A compression spring presses a robot's rear castor to the floor. It stands between a swinging steel arm and a frame beam, and needs a seat at each end. One design should serve both.

- Spring: 40 mm outside, 3.5 mm wire, closed ends.
- Force: 135 N at rest, 265 N at full travel. The spring is then 43 mm long and the arm has tilted by 11°.
- Each seat is centred on an 8 mm reamed hole. The arm is 4 mm thick, with the castor's plate directly beneath; the beam's wall is 2 mm.
- The beam is only 25 mm wide, with corners rounded by 3 mm.
- Nuts on the arm leave a free radius of 32 mm about the hole.
- The spring faces are 3 mm from arm and beam.
- Wet, with detergent; both steel parts are powder coated.
- Quantity: 40 a year.

Acetal keeps the spring off the coating and does not corrode. At 40 a year it is turned from rod, in two set-ups.

A pin 8.08 mm across presses into the 8 mm hole. It is 3 mm long, so it stays inside the 4 mm arm and clear of the castor's plate; a 0.5 mm chamfer leads it in. The flange is 3 mm thick and 42 mm across, 1 mm beyond the spring all round.

A 32 mm boss stands 8 mm into the coils, whose bore is 33 mm, and holds the spring in place as the arm tilts. At 43 mm spring length, 27 mm remain between the two bosses.

On the beam the flange reaches 11.5 mm past the flat on each side. About 85 N of the 265 N acts on each overhang, some 6 mm out. Even without the boss, the 3 mm flange would see only about 9 MPa.

The model, in CadQuery:

```python
"""Spring seat."""

import cadquery as cq

LEAD = 0.5
PLASTIC_PRESS = 0.04
SEAT_T = 3
SPRING_D = 40
SPRING_WIRE = 3.5

SEAT_PIN = 8
SEAT_R, GUIDE_R, SEAT_RIM = SEAT_PIN / 2 + PLASTIC_PRESS, SPRING_D / 2 - SPRING_WIRE - 0.5, SPRING_D / 2 + 1
SPRING_SEAT = [(0, -3), (SEAT_R - LEAD, -3), (SEAT_R, LEAD - 3), (SEAT_R, 0), (SEAT_RIM, 0), (SEAT_RIM, SEAT_T), (GUIDE_R, SEAT_T), (GUIDE_R, 10), (GUIDE_R - 1, 11), (0, 11)]

result = cq.Workplane("XZ").polyline(SPRING_SEAT).close().revolve(360, (0, 0), (0, 1))
```
